The upper half of an underwater vehicle's dry hull, closed on a matching lower half. 12 a year.

Datum: joint plane z 0, y aft, x to port, mm.
- Sea water, 3 MPa outside.
- Joint: seal line at 220 radius round centres y 565 and 950, straight between. M8 bolts on the 242 line; two 8 mm dowels at (±242, 757.5). Four of the bolts, at (±242, 693) and (±242, 950), also hang the hull on its frame.
- Electronics inside: 330 × 500, centred y 756, up to z 65; along the middle up to z 90, with cables to z 145. Their deck is 350 × 400 up to z 40, and its feet, 396 × 400 and 3 thick, lie on the joint plane.
- Four thruster pods, 50 across, with M36 × 1.5 stems 18 long and O-rings; cables pass through. Two at (±109, 370, 36), leaning 45° outboard. Two at (±170, 1119, 68), pointing aft and 7° up, 200 N each.
- Beacon, same stem, at (0, 810, 238).
- Lifting loop: 14 mm legs at y 447, z 204 and y 600, z 238, with 28 mm feet; 2.1 kN.
- Tether eye, M12 × 24, at (0, 1172, 72), pointing aft and 7° up; 2 kN.

Pressure sets the wall and the attachments set the shape. I cast it in sand from A356-T6, since twelve a year justify a pattern and every pad comes with the casting.

The barrel has a 229 mm outside radius and a 10 mm wall: 3 × 229 / 10 = 69 MPa against a yield near 165. The round ends carry half as much for their radius, so 8 mm gives 42 MPa. Three ring ribs stand inside the barrel.

Each pod gets a solid boss, milled square to its axis, with an M36 socket. The socket's seal bore opens by 20° so that the O-ring isn't cut, and a 16 mm hole leads the cable on. The loop's legs pass through 15.5 mm holes, which let them stand a little wide or narrow. The seal is therefore a face groove under each foot.

The tether's thread is blind, with over 9 mm of metal beyond the drill point, so it can't leak. The 13 mm flange has no groove in its face; the seal's groove can go in the lower half.

The part in CadQuery (millimetres):

```python
"""Upper body shell."""

import math
import cadquery as cq

RAIL_Z = 315  # height of the frame's rails above the vehicle's underside
PIVOT_DROP = 22  # from the joint down to the rails
SPLIT_Z = RAIL_Z + PIVOT_DROP  # the joint's height; DEPTH_Z and STERN_Z count from the underside too
FLANGE_T = 13
BLEND = 4
RIM_BREAK = 0.5  # both edges of each flange's rim
BOLT_HOLE = 9
DOWEL_D = 8
DOWEL_DEPTH = 9
DOWEL_SLIP = DOWEL_D + 0.1
LEAD_IN_L = 2
LEAD_IN_ANGLE = 20
SOCKET_D = 36
SOCKET_PITCH = 1.5
SOCKET_SEAL_D = 38
SOCKET_SEAL_L = 5.5
SOCKET_TAP = 21
BODY_R, BODY_WALL, BODY_RIM = 222, 10, 254
END_WALL = 8  # the round ends bear half the barrel's load
INNER_BOSS_D = 30  # a hole that passes an end aslant has a boss inside too, and comes out square
BODY_FRONT, BODY_REAR = 565, 950  # centres of the two ends
BARREL_R, BARREL_INSET, BARREL_RAMP = 229, 12, 14
BODY_LIP = 207
RIB_R, RIB_W, RIBS = 200, 10, 3  # ring ribs
BODY_BOLT_R, FRONT_BOLTS, REAR_BOLTS, SIDE_BOLTS = 242, (17, 60), (0, 30, 60), 4
TETHER_Y, TETHER_Z, TETHER_BOSS_D, TETHER_BOSS_L, TETHER_THREAD, TETHER_TAP = 1172, 72, 36, 42, 12, 27
BEACON_Y, TOP_PAD_Z, BEACON_PAD_D, BEACON_SOCKET = 810, 238, 60, 26
LOOP_PAD_D = 30
LOOP_HOLE = 15.5  # ISO 273 medium: the bent legs may stand 1.5 wide or narrow
LOOP_LEGS = ((447, 204, 160), (600, TOP_PAD_Z, 198))  # y, outer and inner pad
LOOP_RING = 18
LOOP_GROOVE_W = 4
LOOP_GROOVE_DEPTH = 2.3
DEPTH_X, DEPTH_Y, DEPTH_Z, DEPTH_LEAN = 202, 370, 466, 45  # centre of the propeller
STERN_X, STERN_RING_Y, STERN_Z = 170, 1300, 427  # centre of the propeller
STERN_LEAN = 7  # the stern pods point down toward the bow, so that their thrust passes close to the centre of drag
POD_BOSS_R, POD_BOSS_L, STERN_BOSS_R, STERN_BOSS_L = 30, 30, 24, 150
BOSS_LEAD_HOLE, DEPTH_LEAD_Y, STERN_LEAD_L = 16, 9, 78  # for the motors' leads
POD_D = 50
GEAR_STAGE = 50
HUB_Z = 122
HUB_L = 20
PROP_Z = HUB_Z + HUB_L / 2
COARSE = {3: 0.5, 4: 0.7, 5: 0.8, 6: 1, 8: 1.25, 10: 1.5, 12: 1.75, 14: 2}
SIDES = (-1, 1)  # starboard, port


def sin(degrees):
    return math.sin(math.radians(degrees))


def cos(degrees):
    return math.cos(math.radians(degrees))


def spread(first, last, count):
    return [first + (last - first) * k / (count - 1) for k in range(count)]


def frame(origin, z_dir, x_dir):
    return cq.Location(cq.Plane(origin=origin, xDir=x_dir, normal=z_dir))


SIDE_BOLT_Y = spread(BODY_FRONT, BODY_REAR, SIDE_BOLTS)
BODY_BOLT_AT = (
    [(s * BODY_BOLT_R * sin(a), BODY_FRONT - BODY_BOLT_R * cos(a)) for s in SIDES for a in FRONT_BOLTS]
    + [(s * BODY_BOLT_R, y) for s in SIDES for y in SIDE_BOLT_Y]
    + [(s * BODY_BOLT_R * sin(a), BODY_REAR + BODY_BOLT_R * cos(a)) for s in SIDES for a in REAR_BOLTS if a or s > 0]
)
BODY_DOWEL_AT = [(s * BODY_BOLT_R, (BODY_FRONT + BODY_REAR) / 2) for s in SIDES]


def depth_seat(side):
    """The seat of a depth pod on the upper body shell; its x points outboard and down."""
    axis = cq.Vector(side * sin(DEPTH_LEAN), 0, cos(DEPTH_LEAN))
    origin = cq.Vector(side * DEPTH_X, DEPTH_Y, DEPTH_Z - SPLIT_Z) - axis * PROP_Z
    return frame(origin, axis, (side * cos(DEPTH_LEAN), 0, -sin(DEPTH_LEAN)))


STERN_AXIS = cq.Vector(0, cos(STERN_LEAN), sin(STERN_LEAN))


def stern_seat(side):
    """The seat of a stern pod on the upper body shell."""
    origin = cq.Vector(side * STERN_X, STERN_RING_Y, STERN_Z - SPLIT_Z) - STERN_AXIS * (PROP_Z + GEAR_STAGE)
    return frame(origin, STERN_AXIS, (side, 0, 0))


DEPTH_SEATS = [depth_seat(s) for s in SIDES]
STERN_BOSSES = [stern_seat(s) for s in SIDES]
TETHER_SEAT = frame((0, TETHER_Y, TETHER_Z), STERN_AXIS, (1, 0, 0))
BEACON_SEAT = cq.Location((0, BEACON_Y, TOP_PAD_Z))
LOOP_SEATS = [cq.Location((0, y, top)) for y, top, _ in LOOP_LEGS]


def placed(tool, *places):
    """Copies of a piece, one at each place."""
    return cq.Workplane(obj=cq.Compound.makeCompound([tool.val().moved(place) for place in places]))


def turned(*points):
    """A turned piece from half of its section, as (diameter, z)."""
    return cq.Workplane("XZ").polyline([(d / 2, z) for d, z in points]).close().revolve(360, (0, 0), (0, 1))


def rod(d, length):
    """A cylinder from z = 0, upward or, with a negative length, downward."""
    return cq.Workplane("XY").circle(d / 2).extrude(length)


def lead_in(d):
    """The diameter to which a seal's bore opens."""
    return d + 2 * LEAD_IN_L * sin(LEAD_IN_ANGLE) / cos(LEAD_IN_ANGLE)


def drill_point(d):
    return d / 2 / math.tan(math.radians(70))


def drilled(d, depth):
    """A blind hole from z = 0 downward."""
    return turned((0, 0), (d, 0), (d, -depth), (0, -depth - drill_point(d)))


def tapped(d, depth):
    """A tapped hole from z = 0 downward; its pilot hole runs two pitches further."""
    pitch = COARSE[d]
    core, end = d - pitch, -(depth + 2 * pitch)
    return turned((0, 0), (d, 0), (d, -depth), (core, -depth), (core, end), (0, end - drill_point(core)))


def socket(depth, clear=0):
    """The M36 socket with its seal bore and lead-in, and a spot face of the diameter clear."""
    core = SOCKET_D - SOCKET_PITCH
    mouth = [(0, 60), (clear, 60), (clear, 0)] if clear else [(0, 0)]
    return turned(
        *mouth,
        (lead_in(SOCKET_SEAL_D), 0),
        (SOCKET_SEAL_D, -LEAD_IN_L),
        (SOCKET_SEAL_D, -SOCKET_SEAL_L),
        (SOCKET_D, -SOCKET_SEAL_L),
        (SOCKET_D, -SOCKET_TAP),
        (core, -SOCKET_TAP),
        (core, -depth),
        (0, -depth),
    )


def slant(d, height, degrees=2):
    """A round boss with draft, d across at z = 0 and growing downward."""
    foot = d + 2 * height * math.tan(math.radians(degrees))
    return turned((0, 0), (d, 0), (foot, -height), (0, -height))


def skin_section(radius, rim):
    """The outside of a dome and its flange, with the blend between them and the rim's broken edges."""
    blend = BLEND - 1
    blend_z = FLANGE_T + blend
    blend_x = math.sqrt((radius + blend) ** 2 - blend_z**2)
    k = radius / (radius + blend)
    outline = (
        cq.Workplane("XY")
        .lineTo(rim - RIM_BREAK, 0)
        .lineTo(rim, RIM_BREAK)
        .lineTo(rim, FLANGE_T - RIM_BREAK)
        .lineTo(rim - RIM_BREAK, FLANGE_T)
        .lineTo(blend_x, FLANGE_T)
        .tangentArcPoint((blend_x * k, blend_z * k), relative=False)
        .threePointArc((radius * cos(45), radius * sin(45)), (0, radius))
        .close()
    )
    return cq.Sketch().face(outline.val())


def room_section(radius, lip):
    """The inside of a dome, above the lip that widens its joint face."""
    top = FLANGE_T + 12
    foot = math.sqrt(radius**2 - top**2)
    outline = (
        cq.Workplane("XY")
        .moveTo(0, -10)
        .lineTo(lip, -10)
        .lineTo(lip, FLANGE_T)
        .lineTo(foot, top)
        .threePointArc((radius * cos(45), radius * sin(45)), (0, radius))
        .close()
    )
    return cq.Sketch().face(outline.val())


def capsule(half_section):
    """A half section, run round both ends of the body and along its sides."""
    rear = cq.Workplane("XZ", origin=(0, BODY_REAR, 0)).placeSketch(half_section)
    front = cq.Workplane("XZ", origin=(0, BODY_FRONT, 0)).placeSketch(half_section)
    return (
        rear.extrude(BODY_REAR - BODY_FRONT)
        .mirror("YZ", union=True)
        .union(rear.revolve(180, (0, 0), (0, 1)))
        .union(front.revolve(180, (0, 0), (0, -1)))
    )


def hoop(points, above):
    """A band round the body's axis from its section as (radius, y), cut off below the height given."""
    upper = cq.Workplane("XY", origin=(0, 0, above)).box(2 * BODY_RIM, 2 * BODY_REAR, BODY_RIM, centered=(True, True, False))
    return cq.Workplane("XY").polyline(points).close().revolve(360, (0, 0), (0, 1)).intersect(upper)


def barrel(radius, grow, above):
    front, rear = BODY_FRONT + BARREL_INSET, BODY_REAR - BARREL_INSET
    return hoop([(0, front), (radius - 1, front), (radius + grow, front + BARREL_RAMP), (radius + grow, rear - BARREL_RAMP), (radius - 1, rear), (0, rear)], above)


def depth_boss():
    """The pedestal of a depth pod, from its seat inward."""
    return (
        cq.Workplane("XY")
        .moveTo(0, -POD_BOSS_R)
        .lineTo(80, -POD_BOSS_R - 3)
        .lineTo(80, POD_BOSS_R + 3)
        .lineTo(0, POD_BOSS_R)
        .threePointArc((-POD_BOSS_R, 0), (0, -POD_BOSS_R))
        .close()
        .extrude(-POD_BOSS_L)
    )


def pedestals():
    """Both depth pods' pedestals, kept within the flange's rim."""
    within = cq.Workplane("XY", origin=(0, BODY_FRONT, 1)).circle(BODY_RIM - 1).extrude(BODY_R)
    return placed(depth_boss(), *DEPTH_SEATS).intersect(within)


def body_skin():
    """The outside of the body shell."""
    stern_boss = turned((0, 0), (2 * POD_BOSS_R, 0), (2 * STERN_BOSS_R, -STERN_BOSS_L), (0, -STERN_BOSS_L))
    return (
        capsule(skin_section(BODY_R, BODY_RIM))
        .union(placed(stern_boss, *STERN_BOSSES))
        .union(barrel(BODY_R, BARREL_R - BODY_R, FLANGE_T - 1))
        .union(pedestals())
        .union(placed(slant(BEACON_PAD_D, 22), BEACON_SEAT))
        .union(placed(slant(LOOP_PAD_D, 36), *LOOP_SEATS))
        .union(placed(slant(TETHER_BOSS_D, TETHER_TAP, 8), TETHER_SEAT))
    )


def body_room():
    """The inside of the body shell"""
    room = capsule(room_section(BODY_R - END_WALL, BODY_LIP)).union(barrel(BODY_R - BODY_WALL, BARREL_R - BODY_R, FLANGE_T + 3))
    for y in spread(BODY_FRONT + 28, BODY_REAR - 28, RIBS):
        room = room.cut(hoop([(RIB_R, y - RIB_W / 2), (BODY_R, y - RIB_W / 2 - 2), (BODY_R, y + RIB_W / 2 + 2), (RIB_R, y + RIB_W / 2)], -20))
    behind_seats = [seat * cq.Location((0, 0, -POD_BOSS_L)) for seat in DEPTH_SEATS]
    return (
        room.cut(placed(depth_boss(), *DEPTH_SEATS))
        .cut(placed(rod(2 * (POD_BOSS_R + 4), POD_BOSS_L + 50), *behind_seats))
        .cut(placed(rod(BEACON_PAD_D - 8, 20), cq.Location((0, BEACON_Y, TOP_PAD_Z - 24))))
        .cut(placed(rod(LOOP_PAD_D, 40), *[cq.Location((0, y, low)) for y, _, low in LOOP_LEGS]))
        .cut(placed(rod(TETHER_BOSS_D, -TETHER_BOSS_L), TETHER_SEAT))
        .cut(placed(rod(INNER_BOSS_D, -(STERN_LEAD_L - 3)), *STERN_BOSSES))
    )


def body_shell():
    bolt_holes = cq.Workplane("XY").pushPoints(BODY_BOLT_AT).circle(BOLT_HOLE / 2).extrude(FLANGE_T + 1)
    dowels = [cq.Location((x, y, 0), (1, 0, 0), 180) for x, y in BODY_DOWEL_AT]
    return body_skin().cut(body_room()).cut(bolt_holes).cut(placed(drilled(DOWEL_SLIP, DOWEL_DEPTH), *dowels))


def make_upper_body_shell():
    depth_leads = [depth_seat(s) * cq.Location((0, s * DEPTH_LEAD_Y, 0)) for s in SIDES]
    groove = cq.Workplane("XY").circle(LOOP_RING / 2 + LOOP_GROOVE_W).circle(LOOP_RING / 2).extrude(-LOOP_GROOVE_DEPTH)
    return (
        body_shell()
        .cut(placed(socket(SOCKET_TAP + 3, POD_D + 2), *DEPTH_SEATS))
        .cut(placed(drilled(BOSS_LEAD_HOLE, POD_BOSS_L + 6), *depth_leads))
        .cut(placed(socket(SOCKET_TAP + 3), *STERN_BOSSES))
        .cut(placed(drilled(BOSS_LEAD_HOLE, STERN_LEAD_L), *STERN_BOSSES))
        .cut(placed(socket(BEACON_SOCKET), BEACON_SEAT))
        .cut(placed(rod(LOOP_HOLE, -50), *LOOP_SEATS))
        .cut(placed(groove, *LOOP_SEATS))
        .cut(placed(tapped(TETHER_THREAD, TETHER_TAP), TETHER_SEAT))
    )


result = make_upper_body_shell()
```
